This is the base on which a welding tractor's column turns. It sits in a clamp ring with a seat 100 mm across and 12.1 mm deep, and rests on a flat slide. From the slide a 6 mm pin stands up 4.5 mm, 38 mm from the axis; it must stop the swivel at 90° each way.

A steel tube, 62 mm outside and 50 mm inside, is to be joined on top, square and central. Inside it slides a post with a 38 mm bore, whose end comes down to 16 mm above the slide. A lifting nut with a stem 24.04 mm across and 18 mm long stands on the axis; its shoulder lies 22 mm above the slide and presses down with up to 1,200 N. The column tips the base with about 100 N m. 300 a year.

The tube has to be welded on, so the flange is mild steel S235, turned from a slug. The disc is 99.94 mm across and 12 mm thick. It turns freely in the 100 mm seat, and the ring can still grip it.

On top, a 49.9 mm spigot, 3 mm high, centres the tube for welding. It ends at 15 mm, 1 mm below the post's lowest place. A 36 mm boss carries on up to 22 mm. It fits inside the post's 38 mm bore, so the post can sink round it, and it gives the nut its seat at the height asked.

The 24 mm bore is held to H7, for a press fit on the stem.

The stop is a curved slot in the underside, 7 mm wide and 5 mm deep, at 38 mm radius. Its centre line spans 178.5°. The pin's clearance in the slot adds 0.75° at each end, which makes 90° each way.

The model, in CadQuery:

```python
"""Column flange."""

import math
import cadquery as cq

RUN = 0.06
LEAD_IN = 0.5
FLANGE_D, FLANGE_H, SWIVEL_STOP_R, SWIVEL = 100, 12, 38, 90
POST_D = 50
POST_BORE = 38


def polar(r, angle):
    return r * math.cos(math.radians(angle)), r * math.sin(math.radians(angle))


def arc_slot(radius, start, sweep_angle, width):
    inner, outer = radius - width / 2, radius + width / 2
    middle, end = start + sweep_angle / 2, start + sweep_angle
    return (
        cq.Workplane("XY")
        .moveTo(*polar(outer, start))
        .threePointArc(polar(outer, middle), polar(outer, end))
        .tangentArcPoint(polar(inner, end), relative=False)
        .threePointArc(polar(inner, middle), polar(inner, start))
        .tangentArcPoint(polar(outer, start), relative=False)
        .close()
    )


flange = (
    cq.Workplane("XY")
    .circle((FLANGE_D - RUN) / 2)
    .extrude(FLANGE_H)
    .edges("%CIRCLE")
    .chamfer(LEAD_IN)
    .faces(">Z")
    .workplane()
    .circle((POST_D - 0.1) / 2)
    .extrude(3)
    .faces(">Z")
    .edges()
    .chamfer(LEAD_IN)
    .faces(">Z")
    .workplane()
    .circle((POST_BORE - 2) / 2)
    .extrude(7)
    .faces(">Z")
    .workplane()
    .hole(24)
    .faces(">Z")
    .edges()
    .chamfer(LEAD_IN)
)
flange = flange.cut(arc_slot(SWIVEL_STOP_R, 0.75 - SWIVEL, 2 * SWIVEL - 1.5, 7).extrude(5))

result = flange
```
